A push button in the end wall of a pool robot keeps a lid shut until a finger presses it.

Requirements, in mm from the outer face of the guide wall behind the button, outward positive; heights from the button's axis:

- The guide wall is 3 thick, with a 7.8 hole on the axis. The button stops against it after 3.5 of travel.
- The opening is 39.4 x 35.4 at 3.5 and 39.9 x 35.9 at the outer skin, about 26 out. The skin leans back about 9°. The opening's corners are round, with a radius of 10.2 at 3.5 and 10.4 at the skin. From the guide wall to 16 out, only rails at these four corners bound it.
- A spring, 11 outside and 9.4 inside, stands on the guide wall and is 21 long when fitted. It pushes with about 5 N.
- The lid's hook comes down from above, 15 wide, its arm from 9 to 11.7. Its barb points inward to 6.5 and lies 8.5 to 14.5 above the axis. A sprung plunger lifts the lid with 5 N.
- Sun, chlorinated water, wet fingers.
- 20,000 a year.

The button is a cup, 39 x 35 mm at its rim, with 2.5 mm walls, injection moulded in ASA because it sits in the sun. Its round corners guide it on the opening's rails, with 0.2 mm of play at the rim, so the stem needn't fit closely.

A 17 mm wide slot in the top wall takes the hook and needs the mould's one slide. It leaves a strip between rim and slot, and the barb catches under it by 2.2 mm. Pressed in by 3.5 mm, the strip clears the barb by 1.3 mm.

The stem runs through the spring and the guide wall. A screw and a washer on its end keep the button in, so the stem has a pilot hole. Four ribs round the stem's root form the spring's seat at 21 mm. They start within the leaning face, at 25.4 mm: from 25.2 mm, the lower rib's last 0.5 mm would stand up to 0.09 mm off the face, a slit that the mould's core can't form. The face leans 9.5° to follow the wall, and three low ridges give a wet finger hold.

CAD program (CadQuery, mm):

```python
"""Lock button. z counts from the robot's middle: the guide wall's outer face, the brief's zero, is at z = 149 (GUIDE_Y)."""

import math
import cadquery as cq

DRAFT = 0.6  # degrees, on ribs, bosses and bores
SLOPE = math.tan(math.radians(DRAFT))
UP = (0, 0, 1)
DOWN = (0, 0, -1)
SMALL_PILOT_D = 2.3
BUTTON_W = 39
BUTTON_H = 35
BUTTON_R = 10
BUTTON_Y = 175.7
BUTTON_LEAN = 9.5
BUTTON_BACK, BUTTON_TRAVEL, STEM_D, SPRING_SEAT_Y = 152.5, 3.5, 7, 170
GUIDE_Y = BUTTON_BACK - BUTTON_TRAVEL
HOOK_Y = 158

wall, lean = 2.5, math.tan(math.radians(BUTTON_LEAN))
end = GUIDE_Y - 3


def peg(d, at, length, way=UP, draft=DRAFT):
    """A drafted boss or core pin, d across at its root."""
    tip_r = d / 2 - length * math.tan(math.radians(draft))
    return cq.Workplane(obj=cq.Solid.makeCone(d / 2, tip_r, length, cq.Vector(*at), cq.Vector(*way)))


def screw_hole(at, depth, d):
    """The drafted pilot hole of a thread-forming screw, with its lead-in."""
    r = d / 2 + 0.06
    return (
        cq.Workplane("XZ", origin=at)
        .polyline([(0, -0.2), (r + 0.35, -0.2), (r + 0.35, 0), (r, 0.6), (r - depth * SLOPE, depth), (0, depth)])
        .close()
        .revolve(360, (0, 0, 0), (0, 1, 0))
    )


def block(w, h, at, length, way=UP, r=0, draft=DRAFT):
    """A drafted rib, pad or pocket that narrows from its root to its tip."""
    profile = cq.Sketch().rect(w, h)
    if r > 0:
        profile = profile.vertices().fillet(r)
    return cq.Workplane(cq.Plane(at, (1, 0, 0), way)).placeSketch(profile).extrude(length, taper=draft)


def button_body(inset):
    """The lock button's cup; z points out of the shell, y up."""
    root = BUTTON_BACK - bool(inset)
    body = block(
        BUTTON_W - 2 * inset, BUTTON_H - 2 * inset, (0, 0, root), BUTTON_Y + 6 - root, r=BUTTON_R - inset
    )
    face = cq.Plane((0, 0, BUTTON_Y - inset), (1, 0, 0), (0, lean, 1))
    return body.cut(cq.Workplane(face).rect(100, 100).extrude(30))


def button_slot():
    return cq.Workplane("XY", origin=(0, 10, HOOK_Y - 0.3)).box(
        17, 30, 168.5 - (HOOK_Y - 0.3), centered=(True, False, False)
    )


button = button_body(0).faces(">Z").edges().fillet(1)
button = button.cut(button_body(wall))
button = button.union(peg(STEM_D + 0.3, (0, 0, BUTTON_Y - 1.5), BUTTON_Y - 1.5 - end, DOWN))

# The spring's seat; the ribs start within the leaning face, even at the lower one's tip
for w, h in ((13, 1.6), (1.6, 13)):
    button = button.union(block(w, h, (0, 0, BUTTON_Y - 1.3), BUTTON_Y - 1.3 - SPRING_SEAT_Y, DOWN))

for y in (2, 5, 8):  # finger grip
    z = BUTTON_Y - y * lean
    button = button.union(block(12, 1.6, (0, y, z - 0.5), 0.9, r=0.6, draft=15))

button = button.cut(button_slot()).cut(screw_hole((0, 0, end), 25, SMALL_PILOT_D))

result = button
```
